A small robot steers by driving its two rear wheels at different speeds. Its two front wheels are not driven and do not swivel, so in every turn they are dragged sideways. Design the front wheel.

- Diameter 24 mm, to stand level with the rear wheels.
- It is fixed to a 2 mm steel axle, 23 mm long, with a rolled knurl 2.1 mm across over its middle 10 mm. The axle's plain ends turn in bosses that start 5.8 mm either side of the wheel's middle.
- The opening in the sole is 19.6 mm long and 12.2 mm wide.
- Load: up to 25 N when a child leans on the robot.
- Smooth indoor floors, which it must not mark or grip.
- 400,000 a year.

Grip is the enemy here, so the wheel has no tyre. Bare acetal slides easily on a smooth floor and wears slowly, and it is moulded in one shot.

The tread is crowned: 24 mm across the middle and 22.8 mm at the edges. It touches near its middle only, so a sideways drag does not catch an edge. The crown is also the mould's parting line, and the tread falls away from it on both sides and releases freely.

At 11 mm wide it keeps 0.3 mm from each axle boss and 0.6 mm from the sides of the opening. A 1.4 mm web joins rim and hub, which avoids a thick block that would sink as it cools.

The hub is 5 mm across and runs the full width. Its bore is 1.97 mm, pressed on the 2.1 mm knurl, so wheel and axle turn together and the smooth ends do the bearing.

The part in build123d (millimetres):

```python
"""Idler wheel."""

from functools import cache
from build123d import *

TIGHT_BORE = 1.97
WHEEL_D, WHEEL_W = 24, 11
IDLER_CROWN = 0.6


def spoked(tread, r):
    """A wheel about z: a tread, a rim of inner radius r, a web, and a hub that is pressed on the axle's knurl."""
    half = WHEEL_W / 2
    side = [(r, half), (r - 0.15, 0.7), (2.6, 0.7), (2.5, half), (TIGHT_BORE / 2 + 0.3, half), (TIGHT_BORE / 2, half - 0.3)]
    with BuildPart() as wheel:
        with BuildSketch(Plane.XZ):
            with BuildLine():
                add(tread)
                Polyline(tread @ 1, *side, *((x, -z) for x, z in reversed(side)), tread @ 0)
            make_face()
        revolve(axis=Axis.Z)
    return wheel.part


@cache
def make_idler_wheel():
    """Bare acetal, crowned: it slides sideways in a turn, with a third of the driven tyre's grip."""
    r, half = WHEEL_D / 2, WHEEL_W / 2
    return spoked(Edge.make_three_point_arc((r - IDLER_CROWN, -half), (r, 0), (r - IDLER_CROWN, half)), r - IDLER_CROWN - 1.4)


result = make_idler_wheel()
```
